Seven small connector shells lie in a row while hot irons solder them. This part holds them in place, and an operator loads and empties it by hand.

Datum: the middle of the row, at the underside of the shut clamp plate.
- Shells: 12 × 30 × 5 mm, corners rounded, one corner cut off by 4 mm; pitch 18 mm. They must go in one way round only.
- Two posts carry the part, centred 67 mm left and right, with tops 11 mm below the datum. Each has two M4 threads, 15 mm in front of and behind the middle.
- Air cylinders stand 73 mm left and right.
- The plate lands on this part. Its soft pads stand 0.7 mm below it and should be squeezed by about 0.6 mm on each shell.
- Tips press with up to 10 N, and heat should stay in the joint.
- 600 a year.

Heat decides the material. An aluminium nest would draw it out of every joint, so this one is solder-pallet laminate (glass mat and resin, listed as phenolic laminate), milled from a block. Its life beside the tips has to be tested.

The block is 11 mm thick to fill the space between posts and plate, and 145 mm long, which leaves 0.5 mm to each cylinder. The pockets are 5.1 mm deep. Each shell then lies 0.1 mm below the top, and a pad that stands out 0.7 mm is squeezed by 0.6 mm.

The pockets follow the shell's outline, cut corner included, with 0.1 mm of play all round. A bevel 1 mm wide and 1.7 mm deep leads the shell in. Walls of 5.8 mm remain between pockets, 3.8 mm at the rim. A 13 mm hollow, 4 mm deep, breaks into each end of a pocket so that fingertips reach the shell. The four M4 heads are sunk 4.4 mm, clear of the plate.

CAD program (build123d, mm):

```python
"""Nest. Each part lies on the floor of its pocket, with a hollow for a fingertip at each end.

The origin lies in the middle of the underside, 11 mm below the brief's datum.
"""

import math
from build123d import *

UP = (0, 0, 1)
CLEARANCE = {2: 2.4, 3: 3.4, 4: 4.5, 5: 5.5, 6: 6.6, 8: 9}
COUNTERBORE = {2: 4.3, 3: 6, 4: 8, 5: 9.5, 6: 11, 8: 14}
NESTS = 7
NEST_PITCH = 18
POST_X = 67
POST_SCREW_YS = (-15, 15)
NEST = (145, 56, 11)
WORKPIECE = (12, 30, 5)
KEY_CORNER = 4
FINGER_D = 13
FINGER_Y = 20
FINGER_DEPTH = 4
NEST_LEAD_IN = 1
NEST_DEPTH = WORKPIECE[2] + 0.1
NEST_XS = [(k - NESTS // 2) * NEST_PITCH for k in range(NESTS)]


def grid(xs, ys, zs):
    """Every point of these coordinates; each is a number or several."""
    xs, ys, zs = (v if isinstance(v, (tuple, list)) else (v,) for v in (xs, ys, zs))
    return [(x, y, z) for x in xs for y in ys for z in zs]


def pair(distance, middle=0):
    return middle - distance / 2, middle + distance / 2


def block(x, y, z, mode=Mode.ADD):
    """A box between two limits on each axis; one number is a width about zero."""
    spans = [sorted(v) if isinstance(v, (tuple, list)) else pair(v) for v in (x, y, z)]
    with Locations(tuple(low for low, _ in spans)):
        Box(*(high - low for low, high in spans), align=Align.MIN, mode=mode)


def outline(*corners, mode=Mode.ADD):
    twice_area = sum(a[0] * b[1] - a[1] * b[0] for a, b in zip(corners, corners[1:] + corners[:1]))
    Polygon(*(corners if twice_area > 0 else corners[::-1]), align=None, mode=mode)


def facing(points, way):
    return [Plane(p, z_dir=way).location for p in points]


def boss(points, way, d, length, mode=Mode.ADD):
    """A cylinder from each point along the way; a negative length goes into the face."""
    with Locations(*facing(points, way)):
        Cylinder(d / 2, abs(length), align=(Align.CENTER, Align.CENTER, Align.MIN if length > 0 else Align.MAX), mode=mode)


def recess(points, way, d, depth):
    boss(points, way, d, -depth, Mode.SUBTRACT)


def drill(points, way, d, depth, blind=False):
    """Holes in the face that looks along the way; a blind one has a flat floor."""
    recess(points, way, d, depth)


def counterbore(points, way, m, depth, sink):
    recess(points, way, CLEARANCE[m], depth)
    recess(points, way, COUNTERBORE[m], sink)


def bevel_rims(face, width, angle):
    """Chamfers the openings in a face; the angle is that of the cutter's point."""
    chamfer([edge for rim in face.inner_wires() for edge in rim.edges()], width, width / math.tan(math.radians(angle / 2)), reference=face)


def workpiece_plan(play):
    """One corner is cut off, so that a part fits its pocket one way only."""
    x, y = WORKPIECE[0] / 2 + play, WORKPIECE[1] / 2 + play
    with BuildSketch(mode=Mode.PRIVATE) as plan:
        outline((-x, -y), (x - KEY_CORNER, -y), (x, KEY_CORNER - y), (x, y), (-x, y))
        fillet(plan.vertices(), 2.2)
    return plan.sketch


with BuildPart() as nest:
    block(NEST[0], NEST[1], (0, NEST[2]))
    with BuildSketch(Plane.XY.offset(NEST[2])):
        with GridLocations(NEST_PITCH, 1, NESTS, 1):
            add(workpiece_plan(0.1))
    extrude(amount=-NEST_DEPTH, mode=Mode.SUBTRACT)
    bevel_rims(nest.faces().sort_by(Axis.Z)[-1], NEST_LEAD_IN, 60)
    drill(grid(NEST_XS, pair(2 * FINGER_Y), NEST[2]), UP, FINGER_D, FINGER_DEPTH, blind=True)
    counterbore(grid(pair(2 * POST_X), POST_SCREW_YS, NEST[2]), UP, 4, NEST[2], 4.4)

result = nest.part
```
